Hospital staff pull this box from a drone's tail and carry it indoors. It holds ten blood tubes in foam, 146 x 140 x 40 mm overall, with a notch 44 wide and 10 deep down the middle of its rear end for whatever the handle needs inside; rated for 3 kg. Datum: middle of the box, z = 0 on the rails it slides on; x forward, mm.
- Rails support it from y = ±58 outward; side guides at y = ±79; front stop at x = 77.
- A rib on the left, y = 73 to 79 and 6 high, must admit it one way round only.
- Hold-down rails at z = 68; the closed door's face at x = -89.
- Lid: 3 thick, on a foam seal 3 thick squeezed to 2. Its two side catches are 50 wide and 1.8 thick, with barbs 20 below the lid's underside. They must open by fingertip.
- Touchdown at 12.3 g.
- Wiped down daily. Ten a year.

Landing puts 3 x 12.3 x 9.81 = 362 N on a floor that spans 116 mm between rails. Held by rails and end walls, its 2 mm see 0.4 x 0.0168 x 116² / 2² = 23 MPa if the load is spread, about half of nylon's strength. The walls are 4 mm, which gives the seal a proper rim. Sintering makes the recesses without a mould; paint closes the surface for wiping.

The body is 154 x 156 x 62 mm, 1 mm clear of each guide; seal and lid bring it to 67, under the rails at 68. A rebate 6 x 8 mm along the left foot clears the rib, with the wall carried round it inside. The front lower edge is bevelled to ride onto the rails.

Only 12 mm is free behind the box. The handle stands out 11.5, and a cup 40 wide and 12 deep behind it makes room for fingers. Each side has a ledge for the catch, and a deeper recess below it for a fingertip.

The model, in CadQuery:

```python
"""Cargo box. The lid's catches snap under a ledge in each side, with room below for a fingertip; a rebate along its left foot keys it to the bay."""

import cadquery as cq

WALL = 2
GLUE = 0.2
BOX_L = 154
BOX_W = 156
BOX_H = 62
BOX_WALL = 4
HANDLE_OUT, CUP_D, CUP_DEPTH = 11.5, 40, 12
SEAL_GAP = 2
BOX_LEAD = 3.5
BOX_KEY = (6, 8)
CATCH_W = 50
CATCH_T = 1.8
CATCH_L = 20
ON_BASE = (True, True, False)
ASTERN = (-1, 0, 0)
LEFT = (0, 1, 0)
SIDES = (1, -1)


def block(xs, ys, zs):
    size = [abs(b - a) for a, b in (xs, ys, zs)]
    return cq.Workplane("XY").box(*size).translate((sum(xs) / 2, sum(ys) / 2, sum(zs) / 2))


def rounded(length, width, height, radius):
    return cq.Workplane("XY").box(length, width, height, centered=ON_BASE).edges("|Z").fillet(radius)


def box_rim(inset, height):
    """The box's outline, set back where the lid's catches lie."""
    rim = rounded(BOX_L - 2 * inset, BOX_W - 2 * inset, height, 3)
    catch = rounded(CATCH_W + 2 + 2 * inset, 2 * (CATCH_T + GLUE + inset), height, 1)
    for s in SIDES:
        rim = rim.cut(catch.translate((0, s * BOX_W / 2, 0)))
    return rim


end = cq.Plane(origin=(-BOX_L / 2, 0, BOX_H / 2), xDir=LEFT, normal=ASTERN)
front, side, ledge, (key_w, key_h) = BOX_L / 2, BOX_W / 2, BOX_H + SEAL_GAP - CATCH_L, BOX_KEY

part = rounded(BOX_L, BOX_W, BOX_H, 3).cut(box_rim(BOX_WALL, BOX_H).translate((0, 0, WALL)))
part = part.union(
    block((BOX_WALL - front, front - BOX_WALL), (side - key_w - WALL, side - 1), (0, key_h + WALL))
)
part = part.cut(block((-front, front), (side - key_w, side), (0, key_h)))
part = part.cut(
    cq.Workplane("XZ")
    .polyline([(front - BOX_LEAD, 0), (front, 0), (front, BOX_LEAD)])
    .close()
    .extrude(side, both=True)
)

for s in SIDES:
    for depth, heights in ((CATCH_T + GLUE, (ledge, BOX_H)), (CATCH_T + GLUE + 2.4, (ledge - 20, ledge))):
        part = part.cut(block((-CATCH_W / 2 - 1, CATCH_W / 2 + 1), (s * (side - depth), s * side), heights))

part = part.union(
    cq.Workplane(end).workplane(offset=-CUP_DEPTH - WALL).circle(CUP_D / 2 + WALL).extrude(CUP_DEPTH)
)
part = part.cut(cq.Workplane(end).circle(CUP_D / 2).extrude(-CUP_DEPTH))  # room for the fingers behind the handle

part = part.cut(cq.Workplane(end).circle(28).circle(26.5).extrude(-1))
part = part.cut(cq.Workplane(end).rect(1.5, 54).extrude(-1))

handle = (
    rounded(2 * HANDLE_OUT, CUP_D + 12, 8, 4)
    .cut(rounded(2 * HANDLE_OUT - 10, CUP_D + 2, 8, 2))
    .translate((-BOX_L / 2, 0, BOX_H / 2 - 4))
    .cut(block((1.5 - front, front - 1.5), (-30, 30), (BOX_H / 2 - 4, BOX_H / 2 + 4)))
)
part = part.union(handle)

result = part
```
